- Blocks the claw of a tailgate latch until a lever pushes it aside.
- Datum: the pawl's pivot, a 5.85 mm journal, seen from the front. The room is 5.3 mm thick.
- The claw is 5 mm thick and pivots at (-23.3, -18). Its two teeth, 18° apart, reach from 17.5 to 20.3 mm off its pivot. As it closes, its hook sweeps past the pawl's neck, up to 24.2 mm off the same pivot.
- Latched, the tooth's face has its middle at (-4.4, -19.1) and falls 11° to the right. It pushes up with 4.8 kN, which must not lift the pawl out.
- When closing, the teeth must push the pawl aside.
- The lever's tab, y -33 to -31, moves its right edge from x = -7.7 to -0.2. That must free both teeth.
- A spring leg of 1.1 mm wire pushes the pawl's right edge, 23.5 mm down. A wall stands at x = 5.3.
- Greased, but open to mud and salt; 30,000 a year.

The load runs up the pawl like a strut. The neck is 5 x 5 mm, and the load passes up to 2.6 mm beside its middle, so 4.8 kN gives 190 MPa of pressure and about 600 MPa of bending. That calls for 42CrMo4 at 45 HRC. The pawl is blanked from 5 mm strip, reamed, hardened, then ground on the locking face alone. Zinc flake protects it without embrittling it.

The locking face is square to the pawl's length, and the tooth meets it 0.7 mm to the claw's side of the pivot. Load therefore turns the pawl inward, until its side rests on the claw's other tooth. Above the face, a ramp lets the passing teeth lift the pawl.

Below, a tail runs down to 34.5 mm, 2.5 mm wide at its narrowest, and ends in the toe, 3.8 mm wide, that the tab pushes. A full push turns the pawl 11° until it hangs upright, 0.6 mm off the wall. Its right edge steps back lower down, which makes room for the spring's leg.

CAD program (FreeCAD, mm):

```python
"""Pawl, drawn upright about its pivot, as a full push leaves it; latched, it is turned 11° clockwise.
CLAW_AT and PAWL_AT are measured from another origin; only the offset from one to the other, in x and y, counts.
With stock on the locking face, it is the blank."""

from math import cos, radians, sin, tan
import FreeCAD as App
import Part
from FreeCAD import Vector

LOCK_T = 5
CLAW_AT = Vector(-10, 20)
PAWL_AT = Vector(13.3, 38)
BORE = 6
TOOTH_PITCH = 18
LIFT = 11
TIP_R, ROOT_R, TOOTH_R, NOTCH_R = 20.3, 17.5, 0.5, 0.7
TIP_ANGLE = -4.3
LAND_END = -8.2
RAMP_FOOT = -16.2
FLANK = -11.5
BACKLASH = 0.5
PAWL_HUB, TAIL_BACK, TOE, TOE_TOP, REACH = 4.7, 3.6, -0.2, 29.3, 34.5
NECK, NECK_ANGLE, PAWL_SEAT, SPRING_REACH = Vector(-0.3, -6.5), 230, (-16, -28), 23.5


def polar(r, angle):
    return Vector(r * cos(radians(angle)), r * sin(radians(angle)))


def turned(point, angle):
    c, s = cos(radians(angle)), sin(radians(angle))
    return Vector(point.x * c - point.y * s, point.x * s + point.y * c)


def arc_corner(r, start, end):
    """The corner that rounds to an arc about the origin."""
    return polar(r / cos(radians(end - start) / 2), (start + end) / 2)


def outline(*corners):
    """A closed outline through corners (point, radius)."""
    points = [point for point, _ in corners]
    bends = []
    for i, (point, radius) in enumerate(corners):
        before = (points[i - 1] - point).normalize()
        after = (points[(i + 1) % len(points)] - point).normalize()
        half = before.getAngle(after) / 2
        setback = radius / tan(half)
        middle = point + (before + after).normalize() * (radius / sin(half) - radius)
        bends.append((point + before * setback, middle, point + after * setback))
    edges = []
    for i, (start, middle, end) in enumerate(bends):
        edges.append(Part.LineSegment(bends[i - 1][2], start).toShape())
        if corners[i][1]:
            edges.append(Part.Arc(start, middle, end).toShape())
    return Part.Wire(edges)


def on_flank(inward, above=0):
    """A point on the primary tooth's locking face, measured from its tip."""
    return polar(TIP_R, TIP_ANGLE) + turned(Vector(-inward, above), FLANK)


def on_claw(point):
    """Where a point of the latched claw lies on the pawl."""
    return turned(CLAW_AT - PAWL_AT + point, LIFT)


def pawl_face(stock=0):
    """Tip and root of the pawl's locking face."""
    return [on_claw(turned(point, BACKLASH)) for point in (on_flank(TIP_R - ROOT_R, -stock), on_flank(-0.9))]


stock = 0

tip, root = pawl_face(stock)
profile = outline(
    (tip, TOOTH_R), (root, NOTCH_R),  # locking face, relieved at its root
    (on_claw(arc_corner(TIP_R, *PAWL_SEAT)), TIP_R), (Vector(TOE, -TOE_TOP), 2),  # latched, the tail rests on the secondary tooth
    (Vector(TOE, -REACH), 1),  # the toe that the lever pushes
    (Vector(TAIL_BACK, -REACH), 1.5), (Vector(TAIL_BACK, 1 - SPRING_REACH), 3), (Vector(PAWL_HUB, 4.5 - SPRING_REACH), 3),  # room for the spring's tip
    (Vector(PAWL_HUB, 0), 0), (polar(PAWL_HUB, NECK_ANGLE), 0), (NECK, 2),
    (on_claw(polar(TIP_R, LAND_END + TOOTH_PITCH - 0.1)), 2), (on_claw(polar(ROOT_R, RAMP_FOOT + TOOTH_PITCH - 0.1)), TOOTH_R),  # the ramp that the teeth lift it by
)
pawl = Part.Face(profile).extrude(Vector(0, 0, LOCK_T))
pawl = pawl.fuse(Part.makeCylinder(PAWL_HUB, LOCK_T))
pawl = pawl.cut(Part.makeCylinder(BORE / 2, LOCK_T))

result = pawl.removeSplitter()
Part.show(result)
```
